A small centrifuge needs a carrier between its upright motor and the rubber mounts below. The motor is 42 mm across; its lower face has a centring boss 16 mm in diameter and 2 mm high, and four M3 threads at x ±10, y ±10 from the shaft's axis. Six mounts, 15 mm across with M4 studs pointing up, stand on a radius of 26 mm, the first on the x axis; their nuts are 7 mm across flats. Motor, rotor and plates together weigh about 1 kg and run at up to 2,500 rpm, inside a dome that leaves a radius of 33.5 mm around the carrier and 34.1 mm around the mounts' upper steel ends, which are 14.4 mm across. 3,000 carriers are needed a year.

Everything to be joined lies in one plane, so a flat plate does the job. I cut it by laser from 2.5 mm mild steel, tumble it and zinc it. Steel of this thickness is far stiffer than the rubber, so the mounts alone set how the motor sways.

The outline is a hexagon through the six studs, widened by 5.5 mm. Each 4.5 mm stud hole keeps 3.25 mm of steel to the edge. The corners reach a radius of 31.5 mm, which leaves 2 mm to the dome. The mounts' upper steel ends sway with the carrier and reach 33.2 mm, so they, not the carrier, set the room for sway: 0.9 mm.

A 16.2 mm hole centres the motor by its boss. The four 3.4 mm screw holes then only have to clear their screws, and 4.3 mm of steel remains between them and the centre hole.

The model, in FreeCAD:

```python
"""Motor plate."""

from math import cos, radians, sin
import FreeCAD as App
import Part
from FreeCAD import Vector

MOUNT_R = 26
MOUNT_HOLE = 4.5
PLATE_T = 2.5
MOUNTS = [(MOUNT_R * cos(radians(a)), MOUNT_R * sin(radians(a))) for a in range(0, 360, 60)]
MOTOR_SCREWS = [(x, y) for x in (-10, 10) for y in (-10, 10)]
MARGIN = 5.5


def rim_point(i, angle):
    """Point on the rounded corner around mount i."""
    x, y = MOUNTS[i]
    return Vector(x + MARGIN * cos(radians(angle)), y + MARGIN * sin(radians(angle)), 0)


# Hexagon through the mounts, widened by MARGIN with round corners
edges = []
for i in range(6):
    a = 60 * i
    start, mid, end = [rim_point(i, a + d) for d in (-30, 0, 30)]
    edges.append(Part.Arc(start, mid, end).toShape())
    edges.append(Part.LineSegment(end, rim_point((i + 1) % 6, a + 30)).toShape())
plate = Part.Face(Part.Wire(edges)).extrude(Vector(0, 0, PLATE_T))

holes = [Part.makeCylinder(MOUNT_HOLE / 2, PLATE_T + 2, Vector(x, y, -1)) for x, y in MOUNTS]
holes += [Part.makeCylinder(1.7, PLATE_T + 2, Vector(x, y, -1)) for x, y in MOTOR_SCREWS]
holes.append(Part.makeCylinder(8.1, PLATE_T + 2, Vector(0, 0, -1)))

result = plate.cut(holes)
Part.show(result)
```
